This part joins the neutral wire's terminal to two plug-in contacts in a surge protector. Distances run from the terminal screw's axis, heights from the rib on which the part stands.

- The screw's tip presses down at 21.8 mm. A cage, 10 mm long and 9.6 mm clear inside, lifts the wire from 12.3 mm; wires need a 7.5 mm opening.
- Two contact tails, 7 mm wide, are welded on 9 mm inward, flat from 12.8 to 16.9 mm up. Their centres lie 2 and 19.8 mm to one side.
- Beyond 6 mm to that side, cell walls rise to 8.8 mm. A partition between the tails comes down to 17.1 mm.
- Housing ribs 4.8 mm either side of the axis, 6.8 mm inward, can steady it. A low stop holds its foot 9.15 mm inward.
- Loads: 100 N down on the screw; 2,500 N of clamping; 40 kA surges, about 20,000 A²s.
- 60 °C. 100,000 a year.

One piece has to carry the terminal and both contacts, so I stamp and fold it from 2 mm brass and tin it. It does not spring, so bronze would be money wasted.

The top folds into a tongue 9 mm wide, which fits the 9.6 mm cage. The screw bears on it and the wire is squeezed against its underside, so the clamping force does not bend the bar. The fold's inner radius is one thickness, 2 mm.

Between 11.3 and 16.9 mm up, the bar widens to 30.8 mm. There it passes over the cell walls and under the partition, and gives both tails a flat face. Its shoulders lean on the housing ribs when someone pushes on the screw.

The leg is 6 mm wide and stands inside the cell. The 100 N push acts 8 mm from it: at most 100 × 8 / (6 × 2² / 6) = 200 MPa, which half-hard brass takes.

The bridge's 11.2 mm² warms little in a surge: 20,000 × 6.2e-8 / ((11.2e-6)² × 3.2e6) ≈ 3 K.

CAD program (CadQuery, mm):

```python
"""Neutral bar. Origin: at the leg's foot, in the middle of its thickness, 8 mm inward (+Y) of the terminal screw's axis."""

import math

import cadquery as cq

WIDTH = 36
POLE = 17.8
RIB = 1.2
RAIL_Z = 5.5
DECK_Z = RAIL_Z + RIB
TERMINAL_Y = 34.5
CAGE_L = 10
CAGE_Z = 19
CAGE_OPEN = 7.5
BAR_T = 2
BAR_R = 0.9
BAR_Y = 26.5
BRIDGE_Z = (18, 23.6)
TONGUE_W, BAR_SHOULDERS, LEG_X = 9, 13, (-4.5, 1.5)
TONGUE_Z = CAGE_Z + CAGE_OPEN + BAR_T


def bent(path, width, t, r):
    """A strip along a middle line in the YZ plane, with inner bend radius r."""
    (y, foot), (_, top), (tip, _) = path
    side = math.copysign(t / 2, tip - y)
    inner, outer = (y + side, top - t / 2), (y - side, top + t / 2)
    return (
        cq.Workplane("YZ")
        .workplane(offset=-width / 2)
        .polyline([(inner[0], foot), inner, (tip, inner[1]), (tip, outer[1]), outer, (outer[0], foot)])
        .close()
        .extrude(width)
        .edges(cq.selectors.NearestToPointSelector((0, *inner)))
        .fillet(r)
        .edges(cq.selectors.NearestToPointSelector((0, *outer)))
        .fillet(r + t)
    )


def bar_path(end):
    """Middle line (y, z) of a bar, from the foot of its leg to the tip of the terminal tongue."""
    top = TONGUE_Z - DECK_Z - BAR_T / 2
    return [(0, 0), (0, top), (end * (TERMINAL_Y + CAGE_L / 2 - BAR_Y), top)]


end = -1
bridge = POLE

low, high = (z - DECK_Z for z in BRIDGE_Z)
outline = (
    cq.Workplane("XZ")
    .workplane(offset=-WIDTH)
    .polyline([
        (LEG_X[0], -1),
        (LEG_X[1], -1),
        (LEG_X[1], low),
        (BAR_SHOULDERS / 2, low),
        (BAR_SHOULDERS / 2, high),
        (TONGUE_W / 2, high),
        (TONGUE_W / 2, TONGUE_Z),
        (-TONGUE_W / 2, TONGUE_Z),
        (-TONGUE_W / 2, high),
        (-BAR_SHOULDERS / 2 - bridge, high),  # its shoulders lean on both ribs behind the cage
        (-BAR_SHOULDERS / 2 - bridge, low),
        (LEG_X[0], low),
    ])
    .close()
    .extrude(2 * WIDTH)
    .edges("|Y")
    .edges(cq.selectors.BoxSelector((-WIDTH, -1, low - 1), (WIDTH, 1, high + 1)))
    .fillet(BAR_R)
)

result = bent(bar_path(end), 2 * WIDTH, BAR_T, BAR_T).intersect(outline)
```
